Four lift motors stand at the ends of a drone's booms, each on its own metal arm. The arm and motor need a smooth cover; this is its upper half.
- Datum: the boom's axis, and the motor's vertical axis where they cross.
- The boom tube, 50 mm outside, ends 95 mm from the motor's axis. The cover runs on from it.
- Between tube and motor the arm is a round neck, 44.2 mm across. The cover may be bonded to it.
- The motor's turning bell is 86 mm across and reaches from 3 to 35 mm above the boom's axis. It needs open air above and must never touch.
- A lower half meets this one in the level plane through the boom's axis.
- The cover carries no motor load, only downwash of under 10 N.
- Full sun, rain, warmth from the motor.
- 600 a year.

At 600 a year a small injection mould pays, and a thin even shell suits it. ASA keeps its strength in sunlight. With no motor load to carry, the wall can be about 1.7 mm.

The shape grows from the 50 mm tube to 110 mm across at the motor, then closes in a blunt nose 55 mm ahead of the axis. It rises only 25 mm, so the top 10 mm of the bell stands in free air. The opening for the bell is about 90 mm wide, which leaves 1.8 mm all round, and it tapers by 1° to release from the core.

Two seats hold the shell on the arm's neck: a collar 10 mm long at the rear, and a 1.2 mm rib 52 mm behind the motor's axis. Two seats that far apart keep it from rocking into the bell. Splitting at the level plane leaves no undercut in the outer form.

The part in CadQuery (millimetres):

```python
"""Upper pod shell."""

import math
import cadquery as cq

TUBE_BOND = 0.17
BOOM_D = 50
POD_NECK = 95  # from the rotor's axis to the end of the boom tube
POD_ROWS = [(-POD_NECK, 25, 25, 2), (-80, 25.5, 25, 2), (-64, 28, 25, 2.1), (-50, 34, 25, 2.3), (-36, 43, 25, 2.6),
            (-20, 51.5, 25, 2.9), (0, 55, 25, 3), (20, 51, 24.5, 2.9), (35, 42.5, 22.5, 2.7), (46, 30, 18, 2.4),
            (52, 18, 12, 2.2), (55, 4, 3, 2)]
POD_MOUTH_D, POD_DRAIN_D = 90, 48
POD_WALL, POD_COLLAR_L, POD_RIB_T, POD_RIB_Y = 1.7, 10, 1.2, -52
MOTOR_ARM_D = 44.2


def smooth(xs, values, x):
    """The value at x on a cubic through the given ones that never overshoots them."""
    rates = [(b - a) / (q - p) for a, b, p, q in zip(values, values[1:], xs, xs[1:])]
    slopes = [rates[0], *(2 * p * q / (p + q) if p * q > 0 else 0 for p, q in zip(rates, rates[1:])), rates[-1]]
    k = max([0] + [i for i in range(len(rates)) if xs[i] <= x])
    step = xs[k + 1] - xs[k]
    t = (x - xs[k]) / step
    return ((1 + 2 * t) * (1 - t) ** 2 * values[k] + t * (1 - t) ** 2 * step * slopes[k]
            + t * t * (3 - 2 * t) * values[k + 1] + t * t * (t - 1) * step * slopes[k + 1])


def spread(rows, count, bunch=0.8):
    """Rows along their outline, closer together toward both ends, which keeps a loft fair."""
    run = [0]
    for a, b in zip(rows, rows[1:]):
        run.append(run[-1] + math.dist(a[:3], b[:3]))
    shares = [(1 - bunch) * t + bunch * math.sin(math.pi * t / 2) ** 2 for t in (k / (count - 1) for k in range(count))]
    return [[smooth(run, column, run[-1] * share) for column in zip(*rows)] for share in shares]


def spline(points, tangents=None):
    return cq.Edge.makeSpline([cq.Vector(*p) for p in points], tangents, parameters=list(range(len(points))), scale=False)


def swell(turn, fullness):
    """The point of the unit superellipse in that direction."""
    c, s = math.cos(turn), math.sin(turn)
    radius = (abs(c) ** fullness + abs(s) ** fullness) ** (-1 / fullness)
    return radius * c, radius * s


def slab(x=(-2000, 2000), y=(-2000, 2000), z=(-2000, 2000)):
    """The room between these limits."""
    return cq.Workplane("XY", origin=(x[0], y[0], z[0])).box(x[1] - x[0], y[1] - y[0], z[1] - z[0], centered=False)


def ring(y, half, keel, crown, above, below):
    """A closed section across y; above and below are the fullness of its halves."""
    points = [swell(math.radians(a), above if a > 0 else below) for a in range(-90, 91, 15)]
    pace = half * math.radians(15)
    return cq.Wire.assembleEdges([
        spline([(way * half * u, y, v * (crown if v > 0 else -keel)) for u, v in points[::way]],
               [cq.Vector(pace * way, 0, 0), cq.Vector(-pace * way, 0, 0)])
        for way in (1, -1)
    ])


def pod_body(inset=0.0):
    sections = [ring(y - inset * max(y, 0) / 45, half - inset * 1.1, inset - high, high - inset, n, n)
                for y, half, high, n in spread(POD_ROWS, 22)]
    return cq.Workplane(obj=cq.Solid.makeLoft(sections))


POD_SEAT_R = MOTOR_ARM_D / 2 + TUBE_BOND


def pod_outside(side):
    """The upper (1) or lower (-1) half of a pod, solid."""
    return pod_body().intersect(slab(z=(0, 2000) if side > 0 else (-2000, 0)))


def pod_hollow(side):
    """What the mould's core leaves free in a pod shell: its inside, its seat on the motor arm, and the opening over or under the motor."""
    seat = (
        cq.Workplane("XZ", origin=(0, -POD_NECK, 0))
        .circle(POD_SEAT_R)
        .extrude(1.5 * POD_COLLAR_L, both=True)
    )
    opening = (
        cq.Workplane("XY", origin=(0, 0, side * BOOM_D / 4))
        .circle((POD_MOUTH_D if side > 0 else POD_DRAIN_D) / 2)
        .extrude(side * BOOM_D / 2, taper=1)
    )
    return (
        pod_body(POD_WALL)
        .intersect(slab(y=(POD_COLLAR_L - POD_NECK, POD_NECK)))
        .union(seat)
        .union(opening)
    )


def pod_rib(side):
    """A second seat on the motor arm's neck."""
    return (
        cq.Workplane("XY")
        .center(0, POD_RIB_Y)
        .rect(2 * POD_MOUTH_D, POD_RIB_T)
        .extrude(side * BOOM_D * 0.7, taper=-0.5)
        .intersect(pod_body(POD_WALL / 2))
        .cut(cq.Workplane("XZ").circle(POD_SEAT_R).extrude(POD_NECK, both=True))
    )


def make_pod_shell(side):
    """The upper (1) or lower (-1) shell of a motor pod, a fairing only."""
    return pod_outside(side).cut(pod_hollow(side)).union(pod_rib(side))


result = make_pod_shell(1)
```
